A sheet steel cover, about 9 kg, closes the drive housing of a camera column. It hangs from the top, and its side walls must be screwed down to a steel back plate, at three points on each side. I need the tab for those points.

Use two datum faces: the front of the back plate and the inside of the cover's wall, which stand square to each other. The M5 screw comes from outside through a 6 mm hole in the wall, 17 mm in front of the plate. It reaches 6.5 mm inside the wall. Once the cover is on, nobody can reach behind it.

At one of the points an air duct stands 6.4 mm in from the cover's wall, beginning 25 mm in front of the plate. The cover comes off at every service. Sixty tabs a year.

Two faces at a right angle ask for a piece of angle. I saw 30 mm lengths from 25.4 × 25.4 × 5 mm steel section. One leg is welded flat to the back plate; the other stands against the inside of the cover's wall.

The standing leg has an M5 thread 17 mm from the plate, so the screw needs no nut behind it. Its 5 mm thickness gives one diameter of thread in steel, enough for a screw that only holds a cover's side and is undone at each service.

That leg just overlaps the start of the air duct, so thickness is limited there. 5 mm leaves 1.4 mm to the duct. The tab is powder coated together with the back plate after welding, with the thread masked.

CAD program (CadQuery, mm):

```python
"""Cover tab. An angle along z, its corner at the origin; the x leg is welded to the back plate."""

import cadquery as cq

TAB_W = 25.4
TAB_T = 5
TAB_L = 30
TAB_HOLE = 17
TAB_THREAD = 5  # M5, modelled at its nominal diameter

tab = (
    cq.Workplane("XY")
    .polyline([(0, 0), (TAB_W, 0), (TAB_W, TAB_T), (TAB_T, TAB_T), (TAB_T, TAB_W), (0, TAB_W)])
    .close()
    .extrude(TAB_L / 2, both=True)
)
tapped_hole = cq.Workplane("YZ").center(TAB_HOLE, 0).circle(TAB_THREAD / 2).extrude(TAB_T)

result = tab.cut(tapped_hole)
```
